- Turning shaft of an arm's wrist, from which a tool hangs.
- Datum: the shoulder against which the lower bearing sits; z towards the tool.
- Two 32014 tapered roller bearings, bore 70 mm, 25 mm wide: at z = 0 to -25 and -65 to -90. Their corners clear a fillet of up to 1.5 mm.
- A tab washer (1.5 mm thick, 8 mm key) and an M70 x 2 locknut 12 mm thick follow.
- A lip seal for a 90 mm shaft sits in the housing at z = 14 to 26; the spindle is pushed in through it.
- The tool's flange, with a pilot recess 3 mm deep, starts at z = 31 and is held by eight M10 screws on a 68 mm circle.
- Load: 2.4 kN hanging, 0.5 kN m bending, and blows at the swing's end.
- 60 a year.

Bearings and seal set the diameters: a 70 mm journal and a 90 mm head. At the shoulder the stress is only 0.5 kN m / 32,200 mm³, about 16 MPa. I choose 42CrMo4 for the tapped holes, the thread and the seal's running surface, not for bending.

It is turned from hollow bar with a 31.75 mm bore, since the core carries little. The head is 34 mm long, which puts its last 3 mm into the flange's recess. M10 threads 20 mm deep end, with their pilots, 9.5 mm short of the shoulder.

A 1.2 mm fillet at the shoulder stays under the bearing's corner. The head starts with a taper from 85 to 90 mm over 6.5 mm, so that the seal's lip slides on unhurt.

A relief groove ends the M70 thread 2 mm inside the upper bearing, so the nut always clamps the ring. A keyway 3.5 mm deep, milled along the thread, holds the tab washer.

CAD program (build123d, mm):

```python
"""Wrist spindle."""

from collections import namedtuple
from math import cos, radians, sin
from build123d import *

PITCH = {5: 0.8, 6: 1, 8: 1.25, 10: 1.5, 12: 1.75, 16: 2, 20: 2.5}
TAP_DRILL = {5: 4.2, 6: 5, 8: 6.8, 10: 8.5, 12: 10.2, 16: 14, 20: 17.5}
LEAD = 0.5  # lead-in chamfer
Kit = namedtuple("Kit", "name bore outside width cup shoulder head seal hollow nut_d nut_h tab key corner fillet")  # the cone's corner clears the fillet at the spindle's shoulder
SMALL = Kit("32014", 70, 110, 25, 19, 101.6, 90, 12, 31.75, 92, 12, 1.5, 8, 1.5, 1.2)  # ISO 355 bearing, KM14 nut, MB14 washer
Bolting = namedtuple("Bolting", "thread count circle deep")  # the screws in a spindle's head
WRIST_BOLTING = Bolting(10, 8, 68, 20)
Swivel = namedtuple("Swivel", "kit outside mouth gap nut_room head_length bolting")
RECESS = 3
WRIST_GAP = 5
KEY_DEPTH = 3.5
SEAL_LEAD = (2.5, 6.5)  # DIN 3760 lead-in for the seal's lip: on the radius, and along the spindle
WRIST_SWIVEL = Swivel(SMALL, 150, 26, 40, 11, 26 + WRIST_GAP + RECESS, WRIST_BOLTING)
RELIEF_WIDTH, RELIEF_DEPTH = 4, 1.5


def stack(swivel):
    """From the spindle's shoulder to the outer face of the far bearing."""
    return 2 * swivel.kit.width + swivel.gap


DOWN = (Align.CENTER, Align.CENTER, Align.MAX)


def ring(circle, count, start=0):
    """Places on a bolt circle."""
    return [polar(circle / 2, start + 360 * k / count) for k in range(count)]


def polar(radius, angle):
    return radius * cos(radians(angle)), radius * sin(radians(angle))


def seat(origin, z_dir=(0, 0, 1), x_dir=None):
    """A place, by its origin and the ways of its z and x."""
    return Location(Plane(origin, x_dir=x_dir, z_dir=z_dir))


def on_face(points, z, way=1):
    """Places on a level face that looks up (1) or down (-1)."""
    return [seat((x, y, z), (0, 0, way), (1, 0, 0)) for x, y in points]


def section(*corners):
    """A half section (radius, z) to revolve; a third number chamfers that corner."""
    points = []
    for k, corner in enumerate(corners):
        here = Vector(corner[:2])
        beside = (corners[k - 1], corners[(k + 1) % len(corners)])
        points += [here + (Vector(other[:2]) - here).normalized() * corner[2] for other in beside] if len(corner) > 2 else [here]
    add(Face(Wire.make_polygon(points)))


def drill(places, diameter, deep):
    with Locations(*places):
        Cylinder(diameter / 2, deep, align=DOWN, mode=Mode.SUBTRACT)


def pilot_depth(thread, deep):
    return deep + 3 * PITCH[thread]


def tap(places, thread, deep):
    """Blind tapped holes, with their pilots."""
    drill(places, thread, deep)
    drill(places, TAP_DRILL[thread], pilot_depth(thread, deep))


def spindle_screws(bolting):
    return ring(bolting.circle, bolting.count, 180 / bolting.count)


def spindle_end(swivel):
    return -stack(swivel) - swivel.kit.tab - swivel.kit.nut_h - 4


def thread_end(swivel):
    """The locknut's thread runs a little way into the bearing."""
    return 2 - stack(swivel)


swivel = WRIST_SWIVEL

kit, end, thread = swivel.kit, spindle_end(swivel), thread_end(swivel)
nut, land, bolting = kit.bore / 2, kit.head / 2, swivel.bolting
with BuildPart() as shaft:
    with BuildSketch(Plane.XZ) as half:
        section((kit.hollow / 2, end, 1), (nut, end, 1.5), (nut, thread), (nut - RELIEF_DEPTH, thread), (nut - RELIEF_DEPTH, thread + RELIEF_WIDTH),
                (nut, thread + RELIEF_WIDTH, LEAD), (nut, 0), (land - SEAL_LEAD[0], 0),
                (land, SEAL_LEAD[1]), (land, swivel.head_length, 1), (kit.hollow / 2, swivel.head_length, 1))
        fillet(half.vertices().sort_by_distance((nut, 0, 0))[0], kit.fillet)
    revolve(axis=Axis.Z)
    with BuildSketch(Plane((nut - KEY_DEPTH, 0, end), x_dir=(0, 0, 1), z_dir=(1, 0, 0))):
        SlotCenterToCenter(2 * (thread - end), kit.key)
    extrude(amount=2 * KEY_DEPTH, mode=Mode.SUBTRACT)
    tap(on_face(spindle_screws(bolting), swivel.head_length), bolting.thread, bolting.deep)

result = shaft.part
```
